- Props up the nose of a thin plastic bow on a 0.2 kg running robot, so that the nose doesn't fold when it hits a step.
- Datum: front end of the robot's spine, on the centreline, x forward, heights from the bow's floor.
- The floor is flat to x = 16 and is 1.7 mm thick. A seat 0.4 mm deep can be cut in it to suit.
- From there the bow curves up. The inside of its steep nose rim lies near x = 59, at 14 to 20 mm height.
- Leg openings leave a strip of floor 50 mm wide between them.
- Take 5 N upward at the nose.
- Five a year, indoors, bonded in place.

A straight prop from the floor to the rim spans the curved dish like a chord and turns a soft bowl into a triangle. It needs only a bent strip: PET sheet 1.5 mm thick, laser-cut flat and bent hot over a form. PET takes the bend without cracking.

The foot is 8 mm long and starts 1 mm ahead of the spine, so the whole of it lies on flat floor. A 19 degree bend with a 10 mm inside radius then sends a 46 mm run up to the rim. It stops about 2 mm short, and a bead of hot-melt glue fills the gap and takes up the spread of a formed part.

The strip is 20 mm wide. If it carried the 5 N alone, it would see 5 × 47 / 7.5 = 31 MPa at the bend, which PET bears, and the bow shares the load. The heel's corners have a 3 mm radius to match a milled seat.

The model, in FreeCAD:

```python
"""Keel strip. The underside of its foot lies on z = 0, and the bend begins at x = 0, which is 9 mm ahead of the spine's front end."""

import math

import FreeCAD as App
import Part
from FreeCAD import Vector

BRACE_T, BRACE_BEND_R, HEEL_R = 1.5, 10, 3
KEEL_W, KEEL_FOOT, KEEL_RUN, KEEL_ANGLE = 20, 8, 46, 19
width = KEEL_W
foot_length = KEEL_FOOT
run = KEEL_RUN
angle = math.radians(KEEL_ANGLE)

y = -width / 2
outer_r = BRACE_BEND_R + BRACE_T


def bend_point(radius, a):
    """Point on the bend at the given radius, turned by a from the foot."""
    return Vector(radius * math.sin(a), y, outer_r - radius * math.cos(a))


along = Vector(math.cos(angle), 0, math.sin(angle)) * run

heel_low = Vector(-foot_length, y, 0)
heel_high = Vector(-foot_length, y, BRACE_T)
low_start, low_mid, low_end = [bend_point(outer_r, a) for a in (0, angle / 2, angle)]
high_start, high_mid, high_end = [bend_point(BRACE_BEND_R, a) for a in (0, angle / 2, angle)]
tip_low = low_end + along
tip_high = high_end + along

profile = Part.Wire([
    Part.LineSegment(heel_low, low_start).toShape(),
    Part.Arc(low_start, low_mid, low_end).toShape(),
    Part.LineSegment(low_end, tip_low).toShape(),
    Part.LineSegment(tip_low, tip_high).toShape(),
    Part.LineSegment(tip_high, high_end).toShape(),
    Part.Arc(high_end, high_mid, high_start).toShape(),
    Part.LineSegment(high_start, heel_high).toShape(),
    Part.LineSegment(heel_high, heel_low).toShape(),
])
strip = Part.Face(profile).extrude(Vector(0, width, 0))

heel_edges = [
    e for e in strip.Edges
    if abs(e.CenterOfMass.x + foot_length) < 1e-4
    and abs(abs(e.CenterOfMass.y) - width / 2) < 1e-4
]
strip = strip.makeFillet(HEEL_R, heel_edges)

result = strip
Part.show(result)
```
